Needed 300 times a year, this is the top of a multirotor's centre frame: a 2.46 kg battery lies close above it, and six arm roots below pull on it in its plane with up to 1.2 kN each. From its centre, nose toward −y, each root offers four M3 threads 9 mm either side of the arm's axis, at radii of 53.5 and 68.5 mm for the arms at 0 and 180 degrees and 98.5 and 113.5 mm for those at 60, 120, 240 and 300; M4 pillars stand at (±66, ±72), (0, −132), (0, 154) and (±55, −58), and M3 screws come from a battery tray at (±51, ±30) and a satellite receiver at (±14, −113). A 36 x 15 mm power socket drops in at (0, 140) with screws at (±23, 140), 20 mm straps pass at (±46, ±66), a cable grommet for a 14 mm hole sits at (0, −114), and two boards below must stay reachable, with screws at (±21, ±51), (±24, −80) and (±24, −122) and plugs lowered as far out as x = ±34; the board near the nose has its plugs at y = −81, centred out to x = ±14.5. A current sensor below at (0, 99), 30 x 26 mm with screws at (±19, 99), must stay reachable too.

Access and a flush top shape this plate. The board in the middle has to be unscrewed and plugged with the frame closed, so there is a hatch of 78 x 112 mm, which clears both the screw heads and the plugs on their way down. The material left around it still joins all six roots.

The root screws are countersunk to 6.75 mm, so no head stands up under the battery. Tray and receiver screw into M3 threads in the plate. The straps pass through slots of 24 x 3 mm, and the socket through an opening 0.6 mm larger than its body.

I use 3 mm 6061-T6 sheet. It takes threads and countersinks directly, and laser cutting makes all the openings in one pass without a tool. Tapping, countersinking, tumbling and anodising follow. Four 6 mm holes let a key reach the screws of a second board near the nose.

CAD program (build123d, mm):

```python
"""Upper plate."""

from build123d import *

ARM_ANGLES = [0, 60, 120, 180, 240, 300]
SIDE_FACE, CORNER_FACE = 146, 191  # from the middle to the joint face of a root
FACES = [CORNER_FACE if a % 180 else SIDE_FACE for a in ARM_ANGLES]
M3_CLEAR, M4_CLEAR = 3.4, 4.5
CSK_D = 6.75  # ISO 10642 M3
UPPER_T = 3
PLATE_HALF = [(17, -139), (45, -110), (73, -94), (73, 94), (45, 110), (24, 160)]
PLATE_CORNER = 6
HATCH_W, HATCH_L, KEY_HOLE = 78, 112, 6
POST_SPOTS = [(x, y) for x in (-66, 66) for y in (-72, 72)]  # these pillars also carry the landing gear's load
END_SPACERS = [(0, -132), (0, 154)]
GROMMET_HOLE = 14
UPPER_GROMMET = (0, -114)
ROOT_HOLES = [(x, y) for x in (-92.5, -77.5) for y in (-9, 9)]
KNOB_SPOTS = [(-55, -58), (55, -58)]
PACK_W = 91
TRAY_EAR_X = 51
TRAY_EAR_Y = 30
TRAY_HOLES = [(x, y) for x in (-TRAY_EAR_X, TRAY_EAR_X) for y in (-TRAY_EAR_Y, TRAY_EAR_Y)]
STRAP_Y, STRAP_W, STRAP_T = 66, 20, 1.2
INLET_Y = 140
INLET_PITCH = 46
INLET_SIZE = (36, 15)
REGULATOR_Y = -101
REGULATOR_HOLES = [(x, y) for x in (-24, 24) for y in (-21, 21)]
SENSOR_Y = 99
GNSS_Y = -113
GNSS_PITCH = 28
UP = (Align.CENTER, Align.CENTER, Align.MIN)
CUT = Mode.SUBTRACT


def both_sides(half):
    """A closed outline from its half on +x."""
    return half + [(-p[0], *p[1:]) for p in reversed(half)]


def outline(points, plane=Plane.XZ, radius=0):
    """A sketch through points; a third number rounds that corner, and radius all the others."""
    with BuildSketch(plane) as sketch:
        with BuildLine():
            Polyline([p[:2] for p in points], close=True)
        make_face()
        for p in points:
            if r := p[2] if len(p) > 2 else radius:
                fillet(sketch.vertices().sort_by_distance((*p[:2], 0))[0], r)
    return sketch.sketch


def bores(spots, d, z0, z1):
    """Plain holes along z in the part being built."""
    with Locations([(x, y, min(z0, z1)) for x, y in spots]):
        Cylinder(d / 2, abs(z1 - z0), align=UP, mode=CUT)


def root_place(k):
    return Rot(0, 0, ARM_ANGLES[k]) * Pos(FACES[k], 0, 0)


def root_holes(spots=ROOT_HOLES):
    return [tuple((root_place(k) * Pos(x, y)).position)[:2] for k in range(6) for x, y in spots]


GNSS_HOLES = [(-GNSS_PITCH / 2, GNSS_Y), (GNSS_PITCH / 2, GNSS_Y)]
UPPER_TAPS = TRAY_HOLES + GNSS_HOLES
INLET_HOLES = [(-INLET_PITCH / 2, INLET_Y), (INLET_PITCH / 2, INLET_Y)]

with BuildPart() as plate:
    extrude(outline(both_sides(PLATE_HALF), Plane.XY, PLATE_CORNER), UPPER_T, dir=(0, 0, 1))
    with BuildSketch():
        RectangleRounded(HATCH_W, HATCH_L, 10)  # the power board, its screws and the arms' plugs are reached through it
        with Locations((0, REGULATOR_Y)):
            with Locations((0, 13)):
                RectangleRounded(36, 32, 8)
            with Locations(REGULATOR_HOLES):
                Circle(KEY_HOLE / 2)
        with Locations((0, SENSOR_Y - 4)):
            RectangleRounded(48, 36, 8)
        with GridLocations(PACK_W + STRAP_T, 2 * STRAP_Y, 2, 2):
            SlotOverall(STRAP_W + 4, 3, rotation=90)
        with Locations((0, INLET_Y)):
            RectangleRounded(INLET_SIZE[0] + 0.6, INLET_SIZE[1] + 0.6, 1)
    extrude(amount=UPPER_T, mode=CUT)
    for spots, d in ((POST_SPOTS + END_SPACERS + KNOB_SPOTS, M4_CLEAR), ([UPPER_GROMMET], GROMMET_HOLE), (INLET_HOLES, M3_CLEAR), (UPPER_TAPS, 3)):
        bores(spots, d, 0, UPPER_T)
    with Locations([(x, y, UPPER_T) for x, y in root_holes()]):
        CounterSinkHole(M3_CLEAR / 2, CSK_D / 2, UPPER_T, 90)  # no head stands up under the battery

result = plate.part
```
